Requirements for the plate that carries the keypad and retains the stop key of a robotic mower. Datum: ground under the rear axle, z up, nose toward -y, mm.
- Its outline has half corners (50,-146,r12) and (47,-19,r5). It lies in a well that is 0.4 larger all round at the floor, z=234, and 1 larger at the plate's top. That top is z=247 at y=-146 and rises 0.11 per mm.
- 2.9 mm screws come up through the floor at (±42,-139) and (±38,-32).
- Stop key: body 86×36, corner radius 13, centred at y=-116. It moves 3 down. Its flange is 2.2 wider all round, and springs press it up against this part at z=243.
- Keypad: adhesive film 80×32×0.9, radius 5, at y=-50. Its tail drops at y=-60 to a 16×3 slot in the floor and must stay dry.
- Foam 2 thick surrounds that slot, to be squeezed to 1.4.
- The well floods in rain.

Two things cross this plate: a key that must slide and a tail that must stay dry. I mould the plate in ASA, 2.5 mm thick, for sun and rain.

Round the key's opening a collar runs down to z=243. It guides the key with about 0.3 mm of play per side, and its end stops the flange, which overlaps it by about 1.9 mm. A shallow dish, flared and about 1.3 mm deep at the opening's edge, surrounds the key.

The tail runs down inside a duct with 2.4 mm walls that ends at z=235.4, 1.4 above the floor. Four Ø6 posts stand on the floor and fix that gap, so the screws can't crush the foam. The keypad lies in a 0.6 mm recess that locates it and shields its edge.

The model, in CadQuery:

```python
"""Key plate. The sloping plate that holds the keypad and guides the stop key, which stands in a dish."""

import math
import cadquery as cq

THIN = 2.5
DRAFT = 1
LEAST_DRAFT = 0.6
SMALL = 2.9  # thread-forming screws
PILOT = {SMALL: 2.3}
BOSS = {SMALL: 6}
ROOT_R = 0.8
PLATE = [(50, -146, 12), (47, -19, 5)]
PLATE_Z, PLATE_SLOPE, WELL_Z = 247, 0.11, 234  # the key plate's top at its front edge
STOP_Y = -116
STOP_SIZE = (86, 36, 13)
KEYPAD_Y = -50
KEYPAD_SIZE = (80, 32, 5)
PLATE_SCREWS = [(42, -139), (38, -32)]
STOP_FLANGE = 243
TAIL_Y = KEYPAD_Y - 10
TAIL_SLOT = (16, 3, 1)
FOAM_SQUEEZED = 1.4


def tan(degrees):
    return math.tan(math.radians(degrees))


def oblong(width, length, r, grow=0.0):
    """A rectangle with round corners, grown outward."""
    return cq.Sketch().rect(width + 2 * grow, length + 2 * grow).vertices().fillet(r + grow)


def drafted(size, y, root, end, grow=0.0, draft=DRAFT):
    """A prism that has the outline's size at z = end and widens toward z = root."""
    wide = oblong(*size, grow + abs(end - root) * tan(draft))
    return (
        cq.Workplane("XY", origin=(0, y, end))
        .placeSketch(oblong(*size, grow), wide.moved(cq.Location((0, 0, root - end))))
        .loft(ruled=True)
    )


def post(x, y, root, end, d, draft=DRAFT):
    """A round boss of diameter d at z = end, which widens upward to z = root."""
    length = root - end
    return cq.Solid.makeCone(d / 2, d / 2 + length * tan(draft), length, cq.Vector(x, y, end), cq.Vector(0, 0, 1))


def hole(x, y, mouth, floor, d, lead=0.5):
    """A cored hole with a lead-in at its mouth and draft beyond its first 5 mm."""
    depth, r = floor - mouth, d / 2
    points = [
        (0, -0.2),
        (r + lead, -0.2),
        (r + lead, 0),
        (r, lead),
        (r, 5),
        (r - (depth - 5) * tan(LEAST_DRAFT), depth),
        (0, depth),
    ]
    return cq.Workplane("XZ", origin=(x, y, mouth)).polyline(points).close().revolve(360, (0, 0, 0), (0, 1, 0))


def plate_z(y):
    return PLATE_Z + PLATE_SLOPE * (y - PLATE[0][1])


def over_plate(lift=0.0):
    """All that lies above the key plate's top."""
    points = [(-200, plate_z(-200) + lift), (50, plate_z(50) + lift), (50, 320), (-200, 320)]
    return cq.Workplane("YZ").polyline(points).close().extrude(400, both=True)


def tail_duct(grow):
    """The duct under the key plate through which the keypad's tail goes down dry."""
    return drafted(TAIL_SLOT, TAIL_Y, 262, WELL_Z + FOAM_SQUEEZED, grow, LEAST_DRAFT)


(front_x, front_y, front_r), (back_x, back_y, back_r) = PLATE
screws = [(side * x, y) for x, y in PLATE_SCREWS for side in (1, -1)]

plate = (
    cq.Workplane("XY", origin=(0, 0, 235))
    .polyline([(front_x, front_y), (back_x, back_y), (-back_x, back_y), (-front_x, front_y)])
    .close()
    .extrude(35)
    .edges("|Z").edges("<Y").fillet(front_r)
    .edges("|Z").edges(">Y").fillet(back_r)
    .intersect(over_plate(-THIN))
    .union(drafted(STOP_SIZE, STOP_Y, 255, STOP_FLANGE, 2.4))
    .union(tail_duct(2.4))
)
for x, y in screws:
    plate = plate.union(post(x, y, plate_z(y), WELL_Z, BOSS[SMALL]))

# the roots of all that stands on the plate's underside
underside = plate.faces(cq.selectors.DirectionSelector(cq.Vector(0, PLATE_SLOPE, -1))).val()
roots = [edge for wire in underside.innerWires() for edge in wire.Edges()]
plate = plate.newObject(roots).fillet(ROOT_R)

# the dish round the stop key, from 1.5 below the plate's top to 0.1 above it
dish_plane = cq.Plane(
    origin=(0, STOP_Y, plate_z(STOP_Y) - 1.5), xDir=(1, 0, 0), normal=(0, -PLATE_SLOPE, 1)
)
rim = dish_plane.toLocalCoords(cq.Vector(0, STOP_Y, plate_z(STOP_Y) + 0.1))
dish = (
    cq.Workplane(dish_plane)
    .placeSketch(oblong(*STOP_SIZE, -0.5), oblong(*STOP_SIZE, 6).moved(cq.Location(rim)))
    .loft(ruled=True)
)

keypad = (
    cq.Workplane("XY", origin=(0, KEYPAD_Y, 240))
    .placeSketch(oblong(*KEYPAD_SIZE, 0.2))
    .extrude(30)
    .intersect(over_plate(-0.6))
)

plate = (
    plate.cut(over_plate())
    .cut(drafted(STOP_SIZE, STOP_Y, 260, STOP_FLANGE - 1, 0.3, 0.6))
    .cut(dish)
    .cut(keypad)
    .cut(tail_duct(0))
)
for x, y in screws:
    plate = plate.cut(hole(x, y, WELL_Z, min(plate_z(y) - THIN, WELL_Z + 22), PILOT[SMALL]))

result = plate
```
